Please design the joint between a catamaran's upright arm plate and the deck of its hull. When the boat is set down on one hull, the joint carries 200 N upward, centred 40 mm from the arm.

Datum: x = 0 is the arm's face, y = 0 the hull's centreline, z = 0 the top of a 1.5 mm shim on the deck's flat seat.

- Arm: 12 mm thick, with 5.5 mm holes at (y, z) = (-68, 44), (-68, 14) and (-18, 22). Its screws are driven from the arm's far side, with nothing to hold behind.
- Deck: M5 threads at x = 28 and 52, y = ±28, in a buried metal plate that spans x = 18 to 62 and y = ±38. Load should stay over that plate. The flat seat ends at x = 66.

Hull and arm may be 1 mm out along x, and the joint must take that up. It gets salt spray. The yearly need is 80.

An upright face and a level one call for an angle with one bend. It is laser-cut from 3 mm 5052, which bends well and stands salt spray, and powder-coated.

The web reaches from y = -78 to 17 and is 53 mm high at the inboard screws. It slopes down to 15 mm beyond the third screw, where nothing is fixed. The foot is 62 mm long and narrows to ±38 mm, so it ends with the buried plate.

The web is weakest at its lowest screw hole: 200 N x 38.5 mm = 7,700 N mm on (95 - 6.4) x 3² / 6 = 133 mm³ gives 58 MPa, under a third of the alloy's yield.

The deck holes are slots, 8.5 x 5.5 mm along x, which lets an M5 screw move 1.75 mm each way. The web takes M5 clinch nuts, so the arm's screws need a tool on one side only. Their 6.4 mm holes are drilled after bending.

CAD program (CadQuery, mm):

```python
"""Right bracket. Joins an arm to the deck. The arm's face is x = 0, the sole z = 0, the pontoon's centre y = 0."""

import cadquery as cq

HULL_Y = 375  # centre of each pontoon
SEAT_BOLTS = [(x, y) for x in (288, 312) for y in (-28, 28)]
HARD_POINT = (44, 76, 12)
ARM_X = 340
ARM_BOLTS = [(307, 44), (307, 14), (357, 22)]  # y, and height over the bracket's sole
BRACKET_T = 3
BRACKET_FOOT = 62
CLEAR = {3: 3.4, 4: 4.5, 5: 5.5, 6: 6.6, 8: 9}
CLINCH = {4: (5.4, 7.9), 5: (6.4, 8.7)}  # hole and body of a self-clinching nut

inboard, neck, tall = ARM_BOLTS[0][0] - HULL_Y - 10, 17, ARM_BOLTS[0][1] + 9
length, wide = BRACKET_FOOT, HARD_POINT[1] / 2
bend = 2 * BRACKET_T  # outer radius of the bend

bracket = (
    cq.Workplane("XZ", origin=(0, wide, 0))
    .moveTo(0, tall)
    .lineTo(0, bend)
    .tangentArcPoint((bend, 0), relative=False)
    .lineTo(length, 0)
    .lineTo(length, BRACKET_T)
    .lineTo(bend, BRACKET_T)
    .tangentArcPoint((BRACKET_T, bend), relative=False)
    .lineTo(BRACKET_T, tall)
    .close()
    .extrude(wide - inboard)
)

arm_trim = (
    cq.Workplane("YZ")
    .polyline([(inboard + 18, tall), (neck, 15), (neck, -1), (wide + 1, -1), (wide + 1, tall + 1), (inboard + 18, tall + 1)])
    .close()
    .extrude(16, both=True)
)
foot_trim = (
    cq.Workplane("XY")
    .polyline([(16, inboard - 1), (length + 1, inboard - 1), (length + 1, -wide), (44, -wide), (16, inboard)])
    .close()
    .extrude(4, both=True)
)
arm_holes = (
    cq.Workplane("YZ")
    .pushPoints([(y - HULL_Y, h) for y, h in ARM_BOLTS])
    .circle(CLINCH[5][0] / 2)
    .extrude(4, both=True)
)
# slots along x, to take up what hull and arm are out
slots = (
    cq.Workplane("XY")
    .pushPoints([(ARM_X - x, y) for x, y in SEAT_BOLTS])
    .slot2D(CLEAR[5] + 3, CLEAR[5])
    .extrude(BRACKET_T)
)

result = bracket.cut(arm_trim).cut(foot_trim).cut(arm_holes).cut(slots)
```
